On a force-feedback glove this link joins the thumb's driven link to the saddle on the thumbnail. Both of its hinges are free, and their pins are parallel, 65 mm apart.

At the driven end it sits in a fork with a 6.4 mm gap on a fixed 3.05 mm pin. The fork's slot clears a 3.2 mm radius about the pin. Its end faces stop the link at 20° and 140° included, provided that the link's palm-side edge leaves the pin at 35° to the line between the pins and its back edge at 62°. The saddle's fork also has a 6.4 mm gap, with a 2.05 mm pin and room for a 2.6 mm radius.

The gloved thumb is 20 mm thick, its centre 20 mm below the small pin. When it curls, its last knuckle comes up under the link, which must arch over it. Expect 3 N along the link and 10 N sideways at the saddle. Forty a year.

A straight bar would lie across the knuckle of a curled thumb. This link therefore climbs steeply from the big pin, turns at a heel and comes down to the small one. The climb's two edges follow the 35° and 62° that the fork's stops ask for. Beneath, the throat turns 21 mm out with a wide radius of 26 mm, and the belly runs in just 0.4 mm from the small pin's centre line, which keeps it high over the knuckle.

It is 6 mm thick, so each fork has 0.4 mm of side play. The side force is the worst case. 10 N at 65 mm is 0.65 N m; across the big eye only 3.25 mm is left beside the bore, a modulus of about 18 mm³, so 36 MPa at most. PA12 stands about 45, and powder printing needs no tool for a shape made 40 times a year.

It is printed on its side, and the eyes are reamed to 3.15 and 2.15 mm to run freely.

The model, in CadQuery:

```python
"""Thumb outer link."""

import math
import cadquery as cq

LEAD_ANGLE = 90
OUTER_T, PEAK_R, EYE_R, HEEL_ANGLE, THROAT_ANGLE = 6, 3.2, 2.6, 62, 35
BELLY = 0.4  # the belly runs into the eye this far from the tip pin, and so passes the last knuckle in a fist
LENGTH, HEEL, HEEL_R, THROAT, THROAT_R = 65, 34, 11, 21, 26
PEAK_RUN, TIP_RUN = 3.15, 2.15  # the eye's bore
EYE_LEAD = 0.2
EDGE_R = 0.8


def heading(degrees):
    return cq.Vector(math.cos(math.radians(degrees)), math.sin(math.radians(degrees)))


def outer_corners():
    """Heel and throat of an outer link, and the angles by which its two long edges leave its chord at the tip."""
    heel = heading(HEEL_ANGLE + 90) * PEAK_R + heading(HEEL_ANGLE) * HEEL
    throat = heading(THROAT_ANGLE - 90) * PEAK_R + heading(THROAT_ANGLE) * THROAT
    lean = lambda p, beside: math.degrees(math.atan2(p.y, LENGTH - p.x) - math.asin(beside / (p - cq.Vector(LENGTH, 0)).Length))
    return heel, throat, lean(heel, EYE_R), lean(throat, -BELLY)


heel, throat, back, belly = outer_corners()
tip = cq.Vector(LENGTH, 0)
across = heading(90 - back)  # from the tip pin square to the back
upper_start = heading(HEEL_ANGLE + 90) * PEAK_R
upper_end = tip + across * EYE_R
lower_start = heading(THROAT_ANGLE - 90) * PEAK_R
lower_end = tip - across * (BELLY / math.cos(math.radians(belly - back)))

# the arm, from the peak to a flat end through the tip pin's axis
arm = (
    cq.Workplane("XZ", origin=(0, OUTER_T / 2, 0))
    .moveTo(upper_start.x, upper_start.y)
    .lineTo(heel.x, heel.y)
    .lineTo(upper_end.x, upper_end.y)
    .lineTo(lower_end.x, lower_end.y)
    .lineTo(throat.x, throat.y)
    .lineTo(lower_start.x, lower_start.y)
    .threePointArc((-PEAK_R, 0), (upper_start.x, upper_start.y))
    .close()
    .extrude(OUTER_T)
)
arm = arm.edges(cq.selectors.NearestToPointSelector((heel.x, 0, heel.y))).fillet(HEEL_R)
arm = arm.edges(cq.selectors.NearestToPointSelector((throat.x, 0, throat.y))).fillet(THROAT_R)
arm = arm.faces("|Y").edges().filter(lambda e: e.Center().x < LENGTH).fillet(EDGE_R)

# the eye, turned about the tip pin from the arm's flat end round into the arm
eye = (
    cq.Workplane(cq.Plane(origin=(LENGTH, 0, 0), xDir=(across.x, 0, across.y), normal=(-across.y, 0, across.x)))
    .moveTo(0, -OUTER_T / 2)
    .lineTo(EYE_R - EDGE_R, -OUTER_T / 2)
    .tangentArcPoint((EDGE_R, EDGE_R))
    .lineTo(EYE_R, OUTER_T / 2 - EDGE_R)
    .tangentArcPoint((-EDGE_R, EDGE_R))
    .lineTo(0, OUTER_T / 2)
    .close()
    .revolve(290, (0, 0), (0, 1))
)

outer = arm.union(eye)
for x, run in ((0, PEAK_RUN), (LENGTH, TIP_RUN)):
    outer = (
        outer.copyWorkplane(cq.Workplane("ZX", origin=(x, OUTER_T / 2, 0)))
        .pushPoints([(0, 0)])
        .cskHole(run, run + 2 * EYE_LEAD, LEAD_ANGLE)
    )

result = outer
```
